- Job: the handle with which a tier turns a rotary vise, often with two fingers.
- Datum: the shaft's axis. The shaft is M6 with one flat, 2.3 mm from the axis, which carries the torque.
- Along the shaft, 7 mm is free between the 12.5 mm neck of a nut in front and a 12 mm washer behind. Both are tightened against the crank.
- The nut and the cap behind the washer have 16 mm knurls that fingers must still reach.
- Load: 20 N at the outer end, either way.
- Room: a wire normally passes 96 mm from the axis, so nothing may reach beyond 90 mm.
- Handled constantly, with wax and varnish about.
- 1,500 a year.

Two fingers need a slim handle with something to hold, and 20 N is a small load. One piece of 6061-T6, turned from bar and black anodised, does it without a joint.

The end is 55.5 mm from the axis, so 20 N gives up to 1.1 N·m and the handle stays far from the wire. The bar is 6.8 mm across. At the edge of the eye, 20 N × 48 mm on 31 mm³ is only 31 MPa. A waist of 4.3 mm, 40.5 mm out, sees 38 MPa (20 N × 15 mm on 7.8 mm³) and leaves a rounded bulb that fingers find without looking.

The eye is a 15 mm ball milled flat to 7 mm, which fills the space between nut and washer and leaves the knurls free. Its D-hole has 0.1 mm of play round thread and flat; the tightened nut and cap take up that play. The hole's corners have a 1.4 mm radius, so a small end mill can cut it.

The model, in CadQuery:

```python
"""Crank."""

import math

import cadquery as cq

M6 = 6
KEY_FLAT = 2.3
EYE_D, EYE_T, CRANK_L, CRANK_D = 15, 7, 55.5, 6.8
WAIST_D, WAIST_START, WAIST_AT, BULB_BACK = 4.3, 29, 40.5, 1
KEY_PLAY, KEY_R = 0.1, 1.4  # D-hole on the shaft's flat


def crank_blank():
    r, bulb = CRANK_D / 2, CRANK_D / 2 - CRANK_L
    blank = (
        cq.Workplane("XZ")
        .moveTo(0, 0)
        .lineTo(r, 0)
        .lineTo(r, -WAIST_START)
        .threePointArc((WAIST_D / 2, -WAIST_AT), (r, bulb + BULB_BACK))
        .lineTo(r, bulb)
        .threePointArc(
            (r * math.sqrt(0.5), bulb - r * math.sqrt(0.5)), (0, -CRANK_L)
        )
        .close()
        .revolve(360, (0, 0, 0), (0, 1, 0))
    )
    return blank.union(cq.Workplane("XY").sphere(EYE_D / 2))


def crank_hole():
    r, flat = M6 / 2 + KEY_PLAY, KEY_FLAT + KEY_PLAY
    half = math.sqrt(r**2 - flat**2)
    return (
        cq.Workplane("YZ")
        .workplane(offset=-EYE_T)
        .moveTo(-half, flat)
        .threePointArc((0, -r), (half, flat))
        .close()
        .extrude(2 * EYE_T)
        .edges("|X")
        .fillet(KEY_R)
    )


crank = (
    crank_blank()
    .intersect(cq.Workplane("XY").box(EYE_T, 2 * EYE_D, 3 * CRANK_L))
    .cut(crank_hole())
)

result = crank
```
